The tail of a robot arm, a 40 x 30 mm tube with 4 mm corner radii, is gripped under a carriage. A plate already lies on top of the tube. This piece is the lower jaw.

- Four M6 screws come down past the tube from above, 52 mm apart across it and 28 along it. They reach 11.3 mm below the tube's underside and are tightened to 6 N·m, about 5 kN each.
- Nobody can hold a nut from below.
- The grip must stand a 3 kN jolt along the arm.
- A 70 mm roller touches the tube's underside. At the end of travel its axis is 56 mm ahead of the screws' centre, and the jaw must clear it.
- Warm, floury air.
- 60 a year.

With no access for nuts, the jaw has to hold the threads itself. It is a plain plate of stainless 304, 80 x 54 x 12 mm, laser-cut and tapped with four M6 holes. At 12 mm thick it takes the whole 11.3 mm of screw, and no end sticks out underneath.

The thickness also keeps the jaw straight. The screws stand 10 mm outside the flat of the tube. Two of them on one side bend it by 10 kN x 10 mm = 100 N·m, and 54 x 12² / 6 = 1,296 mm³ brings that to 77 MPa.

All four screws press with 20 kN. At a friction of 0.12 on two faces that holds 4.8 kN, 1.6 times the jolt.

The length comes from the roller. Twelve millimetres under the tube, its rim comes within 29.6 mm of the screws' centre. The jaw reaches 27, so 2.6 mm remain. The corners have a radius of 5.

The part in CadQuery (millimetres):

```python
"""Arm clamp."""

import cadquery as cq

PAD_W, PAD_LENGTH, PAD_HOLES, CLAMP_T = 80, 54, (52, 28), 12  # the arm's tail is clamped under the carriage


def arm_jaw(t, hole):
    return (
        cq.Workplane("XY")
        .rect(PAD_W, PAD_LENGTH)
        .extrude(t)
        .edges("|Z")
        .fillet(5)
        .cut(
            cq.Workplane("XY")
            .rarray(*PAD_HOLES, 2, 2)
            .circle(hole / 2)
            .extrude(t)
        )
    )


def make_arm_clamp():
    """Four screws, tightened to 6 N m, draw it up and grip the tube between it and the pad."""
    return arm_jaw(CLAMP_T, 6)


result = make_arm_clamp()
```
